When a robot's shoulder overruns its range, a dog on the moving arm strikes a rubber sleeve, and this part holds the sleeve. It stands in a blind socket, 18 mm H7 and 56 mm deep, in an aluminium casting that warms to 65 °C. The socket is 141 mm from the shoulder's axis. The sleeve is polyurethane, 24 mm across and 24 mm long, with a 14.6 mm bore; it sits on the casting's face and must stay on without glue. The dog's lower face is drafted, so it bears on one sleeve from 5.5 mm and on the other from 6.6 mm above that face, and on both up to 24 mm. The drive can push with 2,400 N m, which the part must bear without bending. A harder crash may spoil the part but should spare the casting, and the part must then come out from the front. Each robot has two, so 3,000 a year.

2,400 N m at 141 mm is 17 kN. On a 15 mm neck, 14.3 mm below the middle of the higher contact, that makes about 735 MPa, so the pin is 42CrMo4, quenched and tempered to a yield of 900 to 1,050 MPa. A harder neck would pass more of a crash on to the casting before it bends.

The neck is thinner than the 18 mm shank on purpose. The shank is 1.7 times as strong in bending, so a crash bends the pin where it can be seen, outside the socket.

The shank is ground to 18.045 mm. Warm aluminium opens by about 0.008 mm more than steel, so the grip remains at 65 °C. A plain shank would shut the air into the blind socket and might stop short of its bottom: squeezed from 56 mm to 1 mm, that air pushes back with about 1.4 kN. A flat along the whole shank, 0.5 mm deep, therefore lets it out. The pin goes in with this flat facing the shoulder's axis: the dog pushes square to that, and the flat, 5.9 mm wide, must not lie where the casting takes the load.

The sleeve is 0.4 mm tight on the neck, and an 18 mm bead beyond it keeps it on. The bead's long cone lets the sleeve be pushed over. An M8 thread, 10 mm deep in the end, takes a puller. The pin is turned first and hardened after milling and tapping; only the shank is ground.

The model, in build123d:

```python
"""Shoulder stop pin: the shank's inner end lies on z = 0, the casting's face on z = 56, and the neck points up."""

import math
from collections import namedtuple
from functools import cache
from build123d import *

STOCK = 4
DRAFT = 2
LEAD = 0.5  # lead-in chamfer of every seat
PITCH = {3: 0.5, 4: 0.7, 5: 0.8, 6: 1, 8: 1.25, 10: 1.5, 12: 1.75}
TAP_DRILL = {3: 2.5, 4: 3.3, 5: 4.2, 6: 5, 8: 6.8, 10: 8.5, 12: 10.2}
RAMP_ANGLE = 30
Stop = namedtuple("Stop", "shank depth neck puller sleeve")
SHOULDER_STOP = Stop(18, 56, 15, 8, 24)
STOP_PRESS = 0.0025  # of its diameter, by which a shank is tight: the aluminium socket still grips it at 65 C
STOP_BEAD, STOP_ROOT = 3, 1  # the bead that the sleeve is pushed over, and the cone at the neck's root
BUFFER_LENGTH = 24
AIR_FLAT = 0.5  # depth of the flat along the shank, which lets the air out of the blind socket


def level(z, side=1, x=0, y=0):
    """A face that looks up or down."""
    return Plane((x, y, z), x_dir=(1, 0, 0), z_dir=(0, 0, side))


def lean(height, angle=DRAFT):
    return height * math.tan(math.radians(angle))


def outline(*corners):
    """A polygon; a third number rounds that corner."""
    with BuildSketch() as sketch:
        with BuildLine():
            Polyline(*[corner[:2] for corner in corners], close=True)
        make_face()
        for x, y, radius in (corner for corner in corners if len(corner) > 2):
            fillet(sketch.vertices().sort_by_distance((x, y, 0))[0], radius)
    return sketch.sketch


def turned(*profile, on=Plane.XY):
    """A solid of revolution about the plane's normal, through (diameter, height) or (diameter, height, corner radius)."""
    with BuildPart() as solid:
        with BuildSketch(Plane(on.origin, on.x_dir, -on.y_dir)):
            add(outline(*[(d / 2, *rest) for d, *rest in profile]))
        revolve(axis=Axis(on.origin, on.z_dir))
    return solid.part


def prism(sketch, on, height, taper=0):
    with BuildPart() as solid:
        with BuildSketch(on):
            add(sketch)
        extrude(amount=height, dir=on.z_dir, taper=taper)
    return solid.part


def rounded_box(width, height, radius, at=(0, 0)):
    with BuildSketch() as sketch:
        with Locations(at):
            RectangleRounded(width, height, radius)
    return sketch.sketch


CENTRE = ((0, 0),)
Facing = namedtuple("Facing", "name on d over cored", defaults=[STOCK + 1, 0])
Pad = namedtuple("Pad", "name on size over", defaults=[STOCK + 1])
Recess = namedtuple("Recess", "name on d depth over cored fit at ramp", defaults=[0, 0, False, CENTRE, 0])
Spigot = namedtuple("Spigot", "name on d depth outer")
Window = namedtuple("Window", "name on size radius depth")
ArcSlot = namedtuple("ArcSlot", "name on r angles width depth")
Groove = namedtuple("Groove", "name on bore d width")
Drilled = namedtuple("Drilled", "name on at d depth reamed", defaults=[False])
Tapped = namedtuple("Tapped", "name on at size depth pitch hole", defaults=[None, None])


def tap_drill(cut):
    """Diameter and full depth of the hole under a thread."""
    pitch = cut.pitch or PITCH[cut.size]
    return cut.size - cut.pitch if cut.pitch else TAP_DRILL[cut.size], cut.hole or cut.depth + 3 * pitch


def drill_point(d):
    return d / 2 / math.tan(math.radians(70))


def lead_of(cut):
    """Depth and width of a recess's lead-in."""
    return (cut.ramp, lean(cut.ramp, RAMP_ANGLE)) if cut.ramp else (LEAD, LEAD)


def removed_by(cut):
    """What one feature takes away, about the origin of its face."""
    if isinstance(cut, Facing):
        return turned((0, 0), (cut.d, 0), (cut.d, cut.over), (0, cut.over))
    if isinstance(cut, Pad):
        return prism(rounded_box(*cut.size, 1), Plane.XY, cut.over)
    if isinstance(cut, Recess):
        depth, width = lead_of(cut)
        mouth = [(cut.d, -depth), (cut.d + 2 * width, 0)] if cut.fit else [(cut.d, cut.over)]
        return turned((0, -cut.depth), (cut.d, -cut.depth), *mouth, (0, cut.over))
    if isinstance(cut, Spigot):
        return turned((cut.d, -cut.depth), (cut.outer, -cut.depth), (cut.outer, 0), (cut.d - 2 * LEAD, 0), (cut.d, -LEAD))
    if isinstance(cut, Window):
        return prism(rounded_box(*cut.size, cut.radius), level(-cut.depth), cut.depth)
    if isinstance(cut, ArcSlot):
        with BuildSketch() as slot:
            SlotArc(Edge.make_circle(cut.r, start_angle=cut.angles[0], end_angle=cut.angles[1]), cut.width)
        return prism(slot.sketch, level(-cut.depth), cut.depth)
    if isinstance(cut, Groove):
        return turned((0, 0), (cut.d, 0), (cut.d, cut.width), (0, cut.width))
    if isinstance(cut, Drilled):
        return turned((0, -cut.depth - drill_point(cut.d)), (cut.d, -cut.depth), (cut.d, 0.5), (0, 0.5))
    d, depth = tap_drill(cut)
    return turned((0, -depth - drill_point(d)), (d, -depth), (d, -cut.depth), (cut.size, -cut.depth), (cut.size, 0.5), (0, 0.5))


def places(cut):
    at = cut.at if isinstance(cut, (Recess, Drilled, Tapped)) else CENTRE
    return [cut.on.location * Pos(x, y) for x, y in at]


def machined(blank, cuts, cores=()):
    """The finished piece: the blank, less its cores, less its machined features."""
    with BuildPart() as piece:
        add(blank)
        for core in cores:
            add(core, mode=Mode.SUBTRACT)
        add([place * chips for cut in cuts for chips in [removed_by(cut)] for place in places(cut)], mode=Mode.SUBTRACT)
    return piece.part


def stop_shank(stop):
    return round(stop.shank * (1 + STOP_PRESS), 3)


def stop_profile(stop):
    top = stop.depth + BUFFER_LENGTH
    return [(stop.shank - 2 * LEAD, 0), (stop_shank(stop), LEAD), (stop_shank(stop), stop.depth), (stop.neck + 2 * STOP_ROOT, stop.depth), (stop.neck, stop.depth + STOP_ROOT),
            (stop.neck, top), (stop.neck + STOP_BEAD, top), (stop.neck + STOP_BEAD, top + LEAD), (stop.neck - 2 * LEAD, top + STOP_BEAD)]


def puller_thread(stop):
    return Tapped("puller", level(stop_profile(stop)[-1][1]), CENTRE, stop.puller, 10)


def air_flat(stop):
    """It goes in facing the joint's axis, square to the dog's push."""
    on = Plane((AIR_FLAT - stop_shank(stop) / 2, 0, stop.depth / 2), x_dir=(0, 0, 1), z_dir=(-1, 0, 0))
    return Pad("air flat", on, (stop.depth + 2, stop.shank), 1)


def stop_pin(stop):
    """A crash bends its neck; it is then drawn by the thread in its end and renewed."""
    profile = stop_profile(stop)
    return machined(turned((0, 0), *profile, (0, profile[-1][1])), [air_flat(stop), puller_thread(stop)])


@cache
def make_shoulder_stop_pin():
    return stop_pin(SHOULDER_STOP)


result = make_shoulder_stop_pin()
```
